One axle carries each road wheel of a 350 g toy and the slip clutch that drives it. Positions in mm, from the gear unit's inboard face outwards:

- 0.9 to 3.65: plain bearing, bore 2.65
- 4.6 to 5.1: loose washer, 2.7 inside and 6 outside, pushed inboard by a 16 N spring; the axle must hold it there
- 5.1 to 13.6: clutch hub, bore 2.475, which must turn with the axle
- 13.75 to 16.4: second plain bearing, bore 2.65
- 16.8 to 21.5: wheel hub, a blind bore of 2.475, which must also turn with it

Everything from the washer outwards is fitted from the wheel's end. The clutch lets go at 0.18 N·m at most. A child leaning over one wheel puts 40 N on the tyre, centred at 18.6. The unit is greased, but the wheel's end sees damp floors. We use 40,000 a year.

Besides two knurls, the only thing that isn't a plain rod here is the stop for the washer. At 40,000 a year I head it: wire is cut to length and one blow upsets the collar, with no swarf and no separate clip. The steel is C10C, which upsets without cracking, zinc plated against damp.

The rod is 2.5 mm thick and 20.4 mm long, from 1.1 to 21.5, so it fills the wheel's bore. The collar is 4 mm across and 0.8 mm thick. Its outer face lies at 4.6, where the washer stops, and its inner face runs 0.15 mm clear of the first bearing.

The load is small for steel: 40 N x 2.2 mm / 1.53 mm³ = 58 MPa in bending at the outer bearing's end, and 180 N·mm / 2.71 mm³ = 66 MPa in torsion, across the inner knurl's grooves.

Knurling under the clutch hub and the wheel keeps them from turning on the rod. A smooth rod would slip: new and dry, the press in the wheel's ABS hub, 5.4 mm across, holds only about 12 MPa x 0.2 x π x 2.5 mm x 4.1 mm x 1.25 mm = 97 N·mm of the 180. So two straight knurls of 40 crests each are rolled on after heading: 2.6 mm over the crests from 6 to 13, and 2.55 mm from 17.2 to 21. The washer passes both. The outer one passes the 2.65 mm bearing, and leaves the clutch hub, which is pushed over it first, 0.025 mm of fresh plastic for the inner one to bite. At 180 N·mm the crests press on the wheel's ABS with 180 N·mm / 1.26 mm / (40 x 0.0375 mm x 3.8 mm) = 25 MPa, where it yields at about 40, and on the clutch hub's fresh acetal with 180 N·mm / 1.29 mm / (40 x 0.025 mm x 7 mm) = 20 MPa, where it yields at about 60. Both ends have 0.3 mm chamfers to enter the bores.

CAD program (CadQuery, mm):

```python
"""Axle. z = 0 is its inboard end, 1.1 outward of the gear unit's inboard face; z runs outward."""

import math
import cadquery as cq

OUTPUT_LEVELS = (5.1, 10.1, 13.6)  # foot of the clutch hub, foot and top of the gear
AXLE_D = 2.5
AXLE_FOOT = 1.1
AXLE_LENGTH = 20.4
AXLE_COLLAR = (4, 0.8)
AXLE_KNURLS = ((6, 13, 2.6), (17.2, 21, 2.55))  # foot and top, from the gear unit's inboard face, and diameter over the crests
KNURL_CRESTS = 40
CLUTCH_WASHER = (2.7, 6, 0.5)  # ISO 7089 M2.5


def make_axle():
    axle = cq.Workplane("XZ").polyline(axle_profile()).close().revolve(360, (0, 0), (0, 1))
    for foot, top, d in AXLE_KNURLS:
        knurl = cq.Workplane("XY", origin=(0, 0, foot - AXLE_FOOT)).polyline(knurl_outline(d)).close().extrude(top - foot)
        axle = axle.union(knurl)
    return axle


def knurl_outline(d):
    """A straight rolled knurl, d across its crests; its grooves lie as deep in the rod as the crests stand out."""
    points = []
    for k in range(2 * KNURL_CRESTS):
        radius = (d, 2 * AXLE_D - d)[k % 2] / 2
        angle = math.pi * k / KNURL_CRESTS
        points.append((radius * math.cos(angle), radius * math.sin(angle)))
    return points


def axle_profile():
    """A wire with chamfered ends and a headed collar on which the clutch's washer stops; the knurls under clutch hub and wheel fill its two waists."""
    r, collar_r, top = AXLE_D / 2, AXLE_COLLAR[0] / 2, OUTPUT_LEVELS[0] - CLUTCH_WASHER[2] - AXLE_FOOT
    foot = top - AXLE_COLLAR[1]
    waists = [(x, z - AXLE_FOOT) for low, high, _ in AXLE_KNURLS for x, z in ((r, low), (r - 0.2, low), (r - 0.2, high), (r, high))]
    return [(0, 0), (r - 0.3, 0), (r, 0.3), (r, foot), (collar_r - 0.2, foot), (collar_r, foot + 0.2), (collar_r, top - 0.2), (collar_r - 0.2, top), (r, top), *waists, (r, AXLE_LENGTH - 0.3), (r - 0.3, AXLE_LENGTH), (0, AXLE_LENGTH)]


result = make_axle()
```
